Job: cover the top of the right side bays on a low lifting robot, and let the drive wheel stand up through it.

All sizes are in mm: x is the distance from the centre plane, z the height above ground, y the distance from the wheel's axle, nose at -y.

Cross walls at y -475, -305, -83 and 475 have their outer edge at x 336 and their top at z 140, with an M4 thread in the edge at z 130. The lower side panel ends at z 123.5, outer face at x 338. End shells begin at y ±480.

The tyre is 150 in diameter, spans x 270 to 330 and has its axle at z 75; it can rise by another 6.4. The lift deck parks above, its plate as low as z 149 at the corners. One of its webs comes down at x 216, and its skirt hangs outside the cover, at x 375 to 378, down to z 125.

The cover is fitted from the side with the deck raised. It carries no load. 300 a year.

An angle of 2 mm sheet closes both open sides of the bay with one bend: a short upright leg against the walls' edges and a broad top over them. Laser-cut, bent S235 needs no tooling.

The top lies at z 142, 7 mm under the lowest corner of the parked deck. It runs in to x 235, which leaves 19 mm to the deck's web. The upright leg starts at z 124, with a 0.5 mm joint to the panel below, and takes the four screws at z 130.

The tyre reaches z 156 at full rise, well above the cover, so there has to be a window. At z 135, the lowest edge of the opening, the raised tyre is 2 x √(75² - 53.6²) = 105 mm long. The window is 112 mm long and starts 5 mm inboard of the tyre. It runs out through the bend and 7 mm down the upright leg, so no thin strip is left beside the wheel.

The model, in OpenSCAD:

```openscad
// Right side cover.

$fn = 96;

HALF_WIDTH = 380;
COVER_TOP = 142;
COVER_X = 338;
COVER_EDGE = 235;
PANEL_T = 2;
PANEL_TOP = 123.5;  // the side panel passes under the lowered deck's skirt
WALL_T = 10;
WELL_Y = 470;
BAY_Y = WELL_Y + WALL_T;
PARTITION_Y = [-300, -78];
COVER_SCREW_Z = 130;
PANEL_SCREW_Y = [for (y = [-WELL_Y, PARTITION_Y[0], PARTITION_Y[1], BAY_Y]) y - WALL_T / 2];
WHEEL_W = 60;
TRACK = 600;
WHEEL_X = TRACK / 2;
HUB_X = WHEEL_X - WHEEL_W / 2;
eps = 0.01;

// A quarter of the bend, from the side round to the top.
function bend(r, n = $fn / 4) = [
    for (i = [0:n])
        [COVER_X - 2 * PANEL_T + r * cos(90 * i / n),
         COVER_TOP - 2 * PANEL_T + r * sin(90 * i / n)]
];

function reversed(points) = [for (i = [len(points) - 1:-1:0]) points[i]];

// The section of the sheet, bent at a radius of one thickness.
module bent_section() {
    polygon(concat(
        [[COVER_X, PANEL_TOP + 0.5]],
        bend(2 * PANEL_T),
        [[COVER_EDGE, COVER_TOP], [COVER_EDGE, COVER_TOP - PANEL_T]],
        reversed(bend(PANEL_T)),
        [[COVER_X - PANEL_T, PANEL_TOP + 0.5]]
    ));
}

module window(x0, y0, x1, y1, r) {
    translate([x0 + r, y0 + r])
        offset(r = r)
            square([x1 - x0 - 2 * r, y1 - y0 - 2 * r]);
}

module left_side_cover() {
    difference() {
        rotate([90, 0, 0])
            linear_extrude(2 * (BAY_Y - 0.5), center = true)
                bent_section();

        translate([0, 0, COVER_TOP - 7])
            linear_extrude(7 + eps)
                window(HUB_X - 5, -56, HALF_WIDTH, 56, 6);

        for (y = PANEL_SCREW_Y)
            translate([COVER_X - PANEL_T - eps, y, COVER_SCREW_Z])
                rotate([0, 90, 0])
                    cylinder(d = 5, h = PANEL_T + 2 * eps);
    }
}

mirror([1, 0, 0])
    left_side_cover();
```
